- Job: the hinge pin on which a sprung wheel arm of a small floor vehicle swings, 1.8° each way.
- Datum: the outer face of the fork that holds the pin.
- Fork: 45 mm wide overall, two ears 10.4 thick with a 24.2 gap, both reamed to 10 mm.
- Arm: sits in the gap on two PTFE-lined bushes of 10.02 bore, centred 15 and 30 mm from the datum.
- Load: 150 N across the pin in a shock, plus a tilting moment of up to 12 N m from the wheel, which stands to one side.
- The pin must not wander out, yet must come out with hand tools.
- Free room: 10 mm beyond each ear with the fork on the vehicle. The pin goes in and comes out with fork and arm unscrewed from it.
- Indoors, dusty, no lubrication.
- 800 a year.

The tilting moment governs. The ears stand 34.6 mm apart at their middles, so 12 N m puts about 350 N on each. At the bushes, 9.8 mm further in, that bends the pin with 3.4 N m, or 35 MPa in a 10 mm section. C45 carries this without hardening.

The pin is turned from bar and blackened against rust. Its diameter is 9.96, so it slides through the reamed ears and the bushes by hand.

A head of 14 x 2 mm stops it at the datum face. At the far end an 8 mm groove takes a standard E-clip. The groove starts 45.1 mm under the head, just clear of the fork, and is 1.05 wide for the 1 mm clip. Another 2.35 mm backs the clip up: 1.85 of full diameter, then a 0.5 chamfer to lead the pin in. Total length under the head is 48.5 mm, well within the free room.

The model, in build123d:

```python
"""Pivot pin. Its origin is under the head."""

from build123d import *

LEAD_IN = 0.5
SLIP = 0.04  # the pin's diameter, under the nominal size
PIVOT_D = 10
CLEVIS_W = 45
PIN_HEAD_D, PIN_HEAD_T, CLIP_D, CLIP_T = 14, 2, 8, 1


def turned(*corners):
    """The half section of a turned piece, from corners (diameter, z); a third number chamfers that corner."""
    with BuildSketch(Plane.XZ) as section:
        with BuildLine():
            Polyline([(c[0] / 2, c[1]) for c in corners], close=True)
        make_face()
        for d, z, size in (c for c in corners if len(c) == 3):
            chamfer(section.vertices().sort_by_distance((d / 2, z))[0], size)
    return section.sketch


d, groove = PIVOT_D - SLIP, -CLEVIS_W - 0.1
far = groove - CLIP_T - 0.05
with BuildPart() as pin:
    revolve(turned((0, PIN_HEAD_T), (PIN_HEAD_D, PIN_HEAD_T), (PIN_HEAD_D, 0), (d, 0), (d, groove), (CLIP_D, groove), (CLIP_D, far), (d, far),
                   (d, far - 2.35, LEAD_IN), (0, far - 2.35)), Axis.Z)

result = pin.part
```
